The handle of a wooden claw has two box-like rails, each with two of these parts as side plates. Datum: x from the claw's centre line, z from the top of its base disc. Neighbours are 3 mm thick.

- Disc: mortises 3.5 mm long at x 40.5 and 62.
- Cross web at x 51: wider than the rail up to z 24, then tenons at z 50.5 and 68 (8 mm long), 89 and 104.5 (6.5 mm).
- Tie at x 51, z 138: 8 mm tenon.
- Palm-bar keys, 5.8 x 3 mm, at x 43.2, z 109, 116.5, 124 and 131.5; removable.
- Two spring collars, undersides at z 77.5 and 113.5, back edges at x 54. Barbed keys, 5 mm wide and 9 mm long, centred on x 61, pass through them toward each other, barbs inward: 0.4 mm high, 7.5 mm from the key's head.
- Load: 37.5 N from the keys toward the disc.
- A moving spring seat needs x beyond 60 free from z 30 to 77.
- No glue; 6,000 yearly.

Nearly every feature here is an opening for a neighbour, so the part is a plate laser-cut from 3 mm plywood in one pass.

The main strip runs from x 43 to 58.5, clear of the spring seat. A 24 mm deep notch lets the wide foot of the web through. The palm keys' holes begin at x 40.2, outside that strip, so above z 101 the inner edge steps in to x 37 and leaves 3.2 mm of wood beside them. The holes are 6 x 3.2 mm, free enough to draw the keys by hand.

Between the collars a wing reaches x 68.5. It holds the pockets for the collar keys, each with a recess that catches the barb.

Round scallops along the edges sit at heights clear of the web's mortises. The smallest section is 6.8 mm wide, beside the lower collar: 37.5/(6.8 × 3) = 1.8 MPa, plus at most 37.5 × 7.4/(3 × 6.8²/6) = 12 MPa of bending, because the keys stand 7.4 mm off its middle. At the bottom a foot 28.5 mm wide spreads the load on the disc, and two tenons locate it.

The part in build123d (millimetres):

```python
"""Rail face, drawn flat: x from the claw's centre line, y up from the top of the base disc (the brief's z), thickness along z."""

from build123d import *

SHEET = 3
GRIP = 0.3  # between the crests at a mortise's ends and in a gripping notch
SNUG = 0.1  # across the sheet, and on pieces that a barb or a neighbour keeps in
EASE = 0.1  # free at a mortise's corners
PLAY = 0.3  # between pieces that slide
LEAD = 0.6  # lead-in on tenons, keys and notches
CORNER_R = 2
BLEND_R = 3.5
SCALLOP_R = 4.2  # round notches along disc, rails and jaws
KEY_W = 5
COLLAR_KEY_L = 9
BARB = 0.4
COLLAR_KEY_CATCH = 7.5
PALM_KEY_W = 5.8
PALM_KEY_PLAY = 0.2
RAIL_X = 51
RAIL_TOP_Z = 152
FACE_IN_X, FACE_OUT_X, FACE_HEAD_X, FACE_HEAD_Z = 43, 58.5, 37, 101
FACE_FOOT_X, FACE_FOOT_H, FACE_TENON_X, FACE_TENON = (37, 65.5), 4, (40.5, 62), 3.5
FACE_WING_X = 68.5
FACE_SCALLOPS_Z = (39.5, 59, 78.5)
WEB_TENONS = ((50.5, 8), (68, 8), (89, 6.5), (104.5, 6.5))
FLARE_Z = 24
TIE_Z = 138
TIE_TENON = 8
PALM_Z = (107, 118.5)
PALM_KEY_X, PALM_PITCH, PALM_HOLES = 43.2, 7.5, 4
PALM_KEY_Z = [(PALM_Z[0] + PALM_Z[1]) / 2 + (k - 0.5) * PALM_PITCH for k in range(PALM_HOLES)]
COLLAR_Z = (77.5, 113.5)
COLLAR_IN_X = 54
WING_Z = (COLLAR_Z[0] + SHEET, COLLAR_Z[1])  # between the collars


def mirrored(half):
    """A closed outline from its right half, which is given from bottom to top."""
    return [*half, *[(-x, y) for x, y in reversed(half) if x]]


def block(x0, x1, y0, y1):
    return Pos((x0 + x1) / 2, (y0 + y1) / 2) * Face.make_rect(abs(x1 - x0), abs(y1 - y0))


def tenon(width, length=SHEET):
    """Stands on the origin along +y, with a lead-in at its end."""
    half = [(width / 2, 0), (width / 2, length - LEAD), (width / 2 - LEAD / 2, length)]
    return Face(Wire.make_polygon(mirrored(half)))


def mortise(length):
    """For a tenon of that width, along x: four walls that bow inward."""
    x, y, end, side = (length + EASE) / 2, (SHEET + EASE) / 2, (length - GRIP) / 2, (SHEET - SNUG) / 2
    rim = [(x, -y), (end, 0), (x, y), (0, side), (-x, y), (-end, 0), (-x, -y), (0, -side), (x, -y)]
    return Face(Wire([Edge.make_three_point_arc(*rim[k : k + 3]) for k in (0, 2, 4, 6)]))


def notch(width, depth, grip=0):
    """Opens at the origin with a lead-in, and runs along +y; if it grips, each wall rises to a crest."""
    crest = [((width - grip) / 2, (LEAD + depth) / 2)] if grip else []
    half = [((width + LEAD) / 2, 0), (width / 2, LEAD), *crest, (width / 2, depth)]
    return Face(Wire.make_polygon(mirrored(half)))


def corners(sketch, *points):
    return [sketch.vertices().sort_by_distance((*point, 0))[0] for point in points]


def palm_key_hole():
    return Face.make_rect(PALM_KEY_W + PALM_KEY_PLAY, SHEET + PALM_KEY_PLAY)


head_r = (FACE_OUT_X - FACE_HEAD_X) / 2
with BuildPart() as face:
    with BuildSketch() as outline:
        add(block(*FACE_FOOT_X, 0, FACE_FOOT_H))
        add(block(FACE_IN_X, FACE_OUT_X, 0, FACE_HEAD_Z))
        add(block(FACE_HEAD_X, FACE_OUT_X, FACE_HEAD_Z, RAIL_TOP_Z - head_r))
        add(block(FACE_OUT_X, FACE_WING_X, *WING_Z))
        with Locations((FACE_HEAD_X + head_r, RAIL_TOP_Z - head_r)):
            Circle(head_r)
        fillet(corners(outline, (FACE_IN_X, FACE_FOOT_H), (FACE_OUT_X, FACE_FOOT_H), (FACE_IN_X, FACE_HEAD_Z)), BLEND_R)
        fillet(corners(outline, *[(x, FACE_FOOT_H) for x in FACE_FOOT_X], (FACE_HEAD_X, FACE_HEAD_Z)), CORNER_R)
        with Locations([(FACE_IN_X, z) for z in FACE_SCALLOPS_Z], [(FACE_OUT_X, z) for z in FACE_SCALLOPS_Z[:2]]):
            Circle(SCALLOP_R, mode=Mode.SUBTRACT)
        with Locations([(x, 0) for x in FACE_TENON_X]):
            add(tenon(FACE_TENON), rotation=180)
        with Locations((RAIL_X, 0)):
            add(notch(SHEET, FLARE_Z), mode=Mode.SUBTRACT)
        for z, length in (*WEB_TENONS, (TIE_Z, TIE_TENON)):
            with Locations((RAIL_X, z)):
                add(mortise(length), rotation=90, mode=Mode.SUBTRACT)
        with Locations([(PALM_KEY_X, z) for z in PALM_KEY_Z]):
            add(palm_key_hole(), mode=Mode.SUBTRACT)
        # Each collar slides into a notch, and its key goes on into a pocket of the wing, with a recess for the barb
        for z, end, inward in zip(COLLAR_Z, WING_Z, (1, -1)):
            add(block(COLLAR_IN_X, FACE_OUT_X, z, z + SHEET), mode=Mode.SUBTRACT)
            catch, floor = (end + inward * (depth - SHEET) for depth in (COLLAR_KEY_CATCH - PLAY, COLLAR_KEY_L + PLAY))
            add(block(FACE_OUT_X, FACE_OUT_X + KEY_W, end, floor), mode=Mode.SUBTRACT)
            add(block(FACE_OUT_X - BARB - PLAY, FACE_OUT_X, catch, floor), mode=Mode.SUBTRACT)
    extrude(amount=SHEET)

result = face.part
```
